A USB-C socket on the roof of our inspection drone needs a cover for the times when no accessory is fitted. The socket stands in an oval collar, 19.5 x 9.5 mm with 4.5 mm corner radii, which rises 2.6 mm from a flat oval land of 24.5 x 14.5 mm. Nothing on the socket is higher than the collar.

The cover must keep out light rain, stay on in flight and in the transport case, and come off with cold fingers, without a tool. It should not catch on straps or sleeves. Temperatures run from -10 to 40 °C. There is one per aircraft, 15,000 a year.

The cover has to grip a plain collar and seal on it, so I make it of a soft elastomer, TPE, which an ordinary injection mould can form.

The hollow measures 19.1 x 9.1 mm, 0.4 mm less than the collar each way. That stretch is both grip and seal. It is 2.9 mm deep against a collar of 2.6, so the rim reaches the land before the roof touches the socket.

Outside it is 24.1 x 14.1 mm at the foot, just inside the land, and 4.4 mm high. The sides lean in by 12° and the top edge is rounded by 1.5 mm, so a strap slides over it. The wall is 2.5 mm thick at the rim. The roof is 1.5 mm.

With a plain rim, it does not come off easily with cold fingers. Such a rim lies flat on the land, with no gap for a fingernail, and a pinch on the sides only presses them harder against the collar. So the rim has a notch for a fingernail at each end, 8 mm wide, 1.2 mm high and cut 1.5 mm into the wall at its middle. A nail is about 0.5 mm thick, so it goes in, and 1.2 mm of the leaning wall hangs over it. The notch leaves 1 mm of wall against the collar, and nothing stands out to catch a strap or sleeve, as a pull lip would. The mould's parting line steps up over both notches.

It has no undercut and parts at the rim. It has no tether either, so it can be lost.

The model, in CadQuery:

```python
"""Accessory cap."""

import cadquery as cq

PORT_CAP = (24.5, 14.5, 4.4)

length, width, height = PORT_CAP

outline = cq.Sketch().rect(length - 0.4, width - 0.4).vertices().fillet(6.8)
cap = (
    cq.Workplane("XY")
    .placeSketch(outline)
    .extrude(height, taper=12)
    .faces(">Z")
    .edges()
    .fillet(1.5)
)

pocket = (
    cq.Workplane("XY")
    .box(19.1, 9.1, 2.9, centered=(True, True, False))
    .edges("|Z")
    .fillet(4.3)
)

# A notch for a fingernail at each end of the rim, 1.5 mm into the wall
notches = (
    cq.Workplane("XY")
    .pushPoints([(end * (length - 0.4) / 2, 0) for end in (1, -1)])
    .rect(2 * 1.5, 8)
    .extrude(1.2)
)

result = cap.cut(pocket).cut(notches)
```
